Wanted, 100 a year: the last elbow of a fire monitor, between its tilting spindle and the nozzle's collar.

- Datum: the centre of the spindle's end face. The spindle is aluminium, 104 mm outside, with an 88 mm mouth.
- The jet runs square to the spindle, and its centre line must lie 56 mm from that face. There it crosses the monitor's pan axis, so that recoil doesn't turn the monitor.
- The collar's rear face is 81 mm from the spindle's axis, along the jet. It is aluminium, 124 mm outside, 88 mm bore.
- Both joints are welded.
- Water: 40 L/s at 8 bar, tested at 12 bar.
- Recoil: 1,600 N along the jet's line, back toward the elbow.
- It's used outdoors and knocked about in transport.

The 56 mm offset decides the shape. It is the largest radius that fits, and with a pipe 100 mm across the inside of the bend has only 6 mm of radius left. No tube bends like that, so the elbow is sand cast in A356 round one core.

It turns 90 degrees straight from the spindle's face, then runs 25 mm to the collar. Both ends are faced for welding.

The bore is 88 mm to match both neighbours, so the water meets no step just before the nozzle. It moves at 6.6 m/s.

With a 6 mm wall, the test pressure would give 1.2 x 44 / 6 = 8.8 MPa in a straight pipe. The inside of this bend has less metal for the same water: its wall lies 6 to 12 mm from the bend's centre and carries the pressure from there out to 56 mm, so it sees 1.2 x (56² - 12²) / (12² - 6²) = 33 MPa. A356 yields at about 80 MPa even as cast. The recoil acts 56 mm from the spindle's joint: 90 N m, or 2.3 MPa. So the wall is set by casting, welding and knocks, not by load.

It is powder coated together with its welded neighbours.

The part in CadQuery (millimetres):

```python
"""Outlet bend."""

import cadquery as cq

LOOP_WALL = 6
OUTLET_D, OUTLET_R, OUTLET_LEGS = 100, 56, (0, 25)


def bend(d, wall, r, angle, before=0, after=0):
    """A pipe that starts along +x and turns toward +y, with a straight before and after."""
    section = cq.Sketch().circle(d / 2)
    if wall:
        section = section.circle(d / 2 - wall, mode="s")
    start = cq.Workplane("YZ", origin=(before, 0, 0))
    pipe = start.placeSketch(section).revolve(angle, (r, 0, 0), (r, 1, 0))
    if before:
        pipe = pipe.union(start.placeSketch(section).extrude(-before))
    if after:
        leg = start.placeSketch(section).extrude(after)
        pipe = pipe.union(leg.rotate((before, r, 0), (before, r, 1), angle))
    return pipe


OUTLET_BEND = (OUTLET_D, LOOP_WALL, OUTLET_R, 90, *OUTLET_LEGS)

result = bend(*OUTLET_BEND)
```
